On the driven end of a ball screw, this nut clamps the inner rings of two thrust bearings through a spacer ring, 10 mm bore and 13.5 mm outside, and must not work loose at 4,800 rpm with 341 N reversing. Taking the spacer's face as datum, the screw has an M10 x 1 thread that starts 0.5 mm behind it and ends 11.5 mm in front, where the 8 mm shaft for the coupling begins. The nut turns in a space 36 mm across that is open at the sides for tools, and 3,000 a year are required.

Hexagon bar in free-cutting 11SMnPb30 already has the spanner flats, so the nut is simply sawn, turned, tapped and cross drilled, then blackened.

The bar is 16 mm across flats. That gives a full face over the 13.5 mm spacer and leaves 3 mm of wall outside the thread, just the length of an M3 x 3 set screw. A length of 10 mm gives ten turns of thread and stays short of the coupling's shaft.

Reversing load and vibration would loosen a plain nut. Two M3 set screws, on flats 120 degrees apart, lock it at any angle, so the bearing clamp is not dictated by a tab or slot. Their tips are brass, to spare the screw's thread when the nut has to come off again. Both ends of the hexagon are chamfered at 30 degrees.

CAD program (OpenSCAD, mm):

```openscad
// Locknut. M10 x 1, locked by two set screws whose brass tips spare the thread.

$fn = 96;

FIXED = [10, 22, 6];
LOCKNUT_AF = 16;
LOCKNUT_L = 10;
SET_ANGLES = [90, 210];

eps = 0.01;

flat = LOCKNUT_AF / 2;
corner = LOCKNUT_AF / sqrt(3);
drop = (corner + 0.2 - flat) * tan(30);

module set_screw_places() {
    for (angle = SET_ANGLES)
        rotate([0, 0, angle])
            translate([flat, 0, LOCKNUT_L / 2])
                rotate([0, 90, 0])
                    children();
}

module nut() {
    difference() {
        intersection() {
            linear_extrude(LOCKNUT_L)
                circle(r = corner, $fn = 6);
            rotate_extrude()
                polygon([
                    [FIXED[0] / 2, 0],
                    [flat - 0.1, 0],
                    [corner + 0.1, drop],
                    [corner + 0.1, LOCKNUT_L - drop],
                    [flat - 0.1, LOCKNUT_L],
                    [FIXED[0] / 2, LOCKNUT_L]
                ]);
        }
        set_screw_places()
            translate([0, 0, -(flat - 3)])
                cylinder(r = 3 / 2, h = flat - 3 + eps);
    }
}

nut();
```
